Behind an operator's desk runs a steel tube, 82.55 mm deep and 63.5 mm high outside, with 4.8 mm walls and 4.8 mm corner radii. Both of its open ends need closing.

- Welds to the tube's end and continues its outline on all four sides.
- The outer top edge is where forearms and sleeves pass: round it to at least 10 mm radius.
- Up to 25 mm of length is free at each end; the tube is sawn to suit.
- It is painted together with the frame.
- Needed: 400 a year.

A thin cover plate would close the tube but could not take a 10 mm radius on its edge. The edge sets the thickness, so I cut the cap from 19.05 mm S235 plate. A 12 mm radius then leaves 7 mm of flat top next to the weld.

The laser cuts the outline, 82.55 x 63.5 mm with 4.8 mm corners, so the cap runs on from the tube without a step. Only the outer top edge is then rounded on the mill, in one straight pass. S235 welds to the tube without preparation and takes the same paint.

The model, in CadQuery:

```python
"""Header cap."""

import cadquery as cq

T19 = 19.05
TUBE = 63.5
TUBE_R = 4.8
POST_DEEP = 82.55
HEADER_R = 12

cap = (
    cq.Workplane("YZ")
    .rect(POST_DEEP, TUBE)
    .extrude(-T19)
    .edges("|X")
    .fillet(TUBE_R)
)

profile = (
    cq.Workplane("XZ")
    .moveTo(-T19, -TUBE)
    .lineTo(0, -TUBE)
    .lineTo(0, TUBE / 2 - HEADER_R)
    .tangentArcPoint((-HEADER_R, TUBE / 2), relative=False)
    .lineTo(-T19, TUBE / 2)
    .close()
    .extrude(POST_DEEP, both=True)
)

result = cap.intersect(profile)
```
